- Joins a sheet-metal air duct to the outlet of a 70 mm ducted fan.
- Datum: the fan's axis.
- Fan side: flat mounting plate with a 71 mm hole; M4 screws on a 76 mm square come through it and end in lock nuts, 7 mm across flats, on the duct's side.
- Duct side: six-sided duct of 1 mm aluminium, inside 100 mm wide and 71 mm high, with flat top and bottom 43 mm wide. It is 373 mm long, weighs 0.25 kg, and its far end is held loosely.
- Side frames of the cannon stand 63 mm to each side.
- Fast, damp air; shocks of 5 g.
- 150 a year.

A round outlet must meet a six-sided duct with hardly a ledge facing the air. A 70 mm circle fits inside the hexagon: its slanted sides pass 39 mm from the axis, its top 35.5 mm. So a plain round hole in a flat plate is enough. Its edge stands 0.5 mm into the 71 mm stream, which I accept; from there the stream only steps outward.

The plate is 5052, the duct's own kind of metal, so that the two can be welded and then anodised together. At 3 mm it is three times the duct's thickness and stays flatter under weld heat and screws.

It measures 110 × 90 mm. That leaves 4 mm beside the duct for the weld, and 8 mm to each side frame. The four screws fall in the corners that the hexagon leaves free, with about 9 mm between nut and duct, so a spanner gets in. Laser cutting needs no tool.

CAD program (CadQuery, mm):

```python
"""Duct flange."""

import cadquery as cq

CLEAR = {3: 3.4, 4: 4.5, 5: 5.5, 6: 6.6, 8: 9}  # ISO 273 medium
FAN_X = (13, 68)
FAN_D = 70
FAN_FLANGE = 88
FAN_HOLES = 76
FAN_PLATE_T = 2
DUCT_FLANGE_T = 3
DUCT = [(FAN_X[1] + FAN_PLATE_T + DUCT_FLANGE_T, 100, 71), (446, 90, 36)]  # x, width and height inside

result = (
    cq.Workplane("XY")
    .box(DUCT[0][1] + 10, FAN_FLANGE + 2, DUCT_FLANGE_T, centered=(True, True, False))
    .edges("|Z")
    .fillet(6)
    .faces(">Z")
    .workplane(origin=(0, 0, 0))
    .hole(FAN_D)
    .faces(">Z")
    .workplane(origin=(0, 0, 0))
    .rarray(FAN_HOLES, FAN_HOLES, 2, 2)
    .hole(CLEAR[4])
)
```
